- Function: the driven wheel of a servo's second compound gear. Its pin cannot run on down, so a boss carries it. Heights count from the boss's top.
- Boss: Ø4.6, with a thrust washer 0.1 thick on top. The deck round it lies at -2.0.
- Driver: 10 teeth, module 0.2, 25°, shift +0.35, 5.0 away, teeth from -2.35 to -0.3.
- Above the driver, from -0.05 up, another pinion comes within 3.77 of this axis.
- Own pinion: a 10-tooth stub, module 0.2, Ø2.01 over the tips, 1.0 long, enters from above; shoulder at 1.1.
- Side walls 4.43 from the axis.
- Stall torque 55 mN m; about 2,050 rpm running free; greased.
- Quantity: 5,000 a year.

The driver's teeth lie below the boss's top, but the pinion has to sit above it. The wheel is therefore a hollow drum over the boss: teeth at the bottom, and a roof 1.0 thick that runs on the washer and takes the whole stub.

The drum's bore is 5.2, which clears the boss by 0.3 a side. Its outside is 6.5, so it passes the other pinion with 3.77 - 3.25 = 0.52 to spare. The toothed rim is wider and has to end below that pinion; it is 1.2 high and stops at -0.6.

There are 40 teeth with a shift of -0.35, Ø8.26 over the tips, 0.3 from the side walls. They carry 55 / 4 = 14 N. A splined hole in the roof takes the stub, 0.01 tight on its tips.

Metal injection moulding forms teeth, drum and hole together in 16MnCr5; hardening and grinding of one face follow.

The model, in CadQuery:

```python
"""Second wheel. Heights count from the underside of its teeth, which lies 1.8 below the boss's top."""

import math
import cadquery as cq

PRESSURE_ANGLE = 25  # one angle for the whole servo: at 20 degrees the roots of its most loaded wheel of this tooth form would not bear a stall
SLOW_THINNED, FAST_THINNED = 0.005, 0.015  # a mesh's backlash is the sum of its two gears': 0.02 between driver and wheel
# Teeth: module, count, shift, addendum, dedendum, thinned
PINION_TEETH, WHEEL_TEETH = (0.2, 10, 0.35, 0.8, 1.2, SLOW_THINNED), (0.2, 40, -0.35, 1, 1, FAST_THINNED)  # the driver and the wheel's own pinion; this wheel


def tip_d(teeth):
    module, count, shift, addendum, _, _ = teeth
    return module * (count + 2 * addendum + 2 * shift)


STUB_D, STUB_LONG, STUB_PILOT = 2, 1, 1.75
STUB_SINK = 0.12
WHEEL_2_WIDE = 1.2
TOOTH_BREAK = 0.08
DRUM_D, DRUM_HIGH, DRUM_R = 6.5, 2.9, 0.3
DRUM_BORE, DRUM_ROOF = 5.2, STUB_LONG


def polar(radius, angle):
    return radius * math.cos(angle), radius * math.sin(angle)


def toothed(teeth):
    """The outline of a spur gear, with a tooth on +x. Each root is one arc, tangent to both flanks."""
    module, count, shift, addendum, dedendum, thinned = teeth
    alpha, pitch = math.radians(PRESSURE_ANGLE), module * count / 2
    tip, base = tip_d(teeth) / 2, pitch * math.cos(alpha)
    root = tip - (addendum + dedendum) * module
    thick = module * (math.pi / 2 + 2 * shift * math.tan(alpha)) - thinned
    step, at_base = 2 * math.pi / count, thick / (2 * pitch) + math.tan(alpha) - alpha

    def flank(roll, middle, side):
        """A point of the involute; roll is the angle of thread unwound from the base circle."""
        return polar(base * math.hypot(1, roll), middle + side * (at_base - roll + math.atan(roll)))

    def root_circle(roll):
        """How far out the centre lies, and the radius, of the circle that touches both flanks of a gap at this roll."""
        angle = step / 2 - at_base + roll
        return base / math.cos(angle), base * (math.tan(angle) - roll)

    last = math.sqrt((tip / base) ** 2 - 1)
    low, first = 0, last
    while first - low > 1e-9:
        centre, radius = root_circle(roll := (low + first) / 2)
        low, first = (roll, first) if centre - radius < root else (low, roll)

    rolls = [first + (last - first) * k / 4 for k in range(5)]
    outline = cq.Workplane("XY")
    for middle in (k * step for k in range(count)):
        outline = (
            outline.spline([flank(roll, middle, -1) for roll in rolls])
            .threePointArc(polar(tip, middle), flank(last, middle, 1))
            .spline([flank(roll, middle, 1) for roll in reversed(rolls)])
            .threePointArc(polar(root, middle + step / 2), flank(first, middle + step, -1))
        )
    return outline.close()


def barrel(d, high):
    return cq.Workplane("XY").circle(d / 2).extrude(high)


def splined_hole():
    """Takes a pinion's stub, which ends at z = 0; the roots stand clear."""
    hole = (
        toothed(PINION_TEETH)
        .extrude(STUB_LONG)
        .intersect(barrel(STUB_D, STUB_LONG))
        .union(barrel(STUB_PILOT, STUB_LONG))
    )
    # a 45 degree lead-in
    return hole.union(cq.Workplane(obj=cq.Solid.makeCone(STUB_D / 2 + STUB_SINK, STUB_D / 2, STUB_SINK)))


# A gear blank with both edges of its rim broken, then its teeth
wheel = (
    barrel(tip_d(WHEEL_TEETH), WHEEL_2_WIDE)
    .edges("%CIRCLE")
    .chamfer(TOOTH_BREAK)
    .intersect(toothed(WHEEL_TEETH).extrude(WHEEL_2_WIDE))
)
drum = barrel(DRUM_D, DRUM_HIGH).faces(">Z").edges().fillet(DRUM_R)

result = (
    wheel.union(drum)
    .cut(barrel(DRUM_BORE, DRUM_HIGH - DRUM_ROOF))
    .cut(splined_hole().translate((0, 0, DRUM_HIGH - DRUM_ROOF)))
)
```
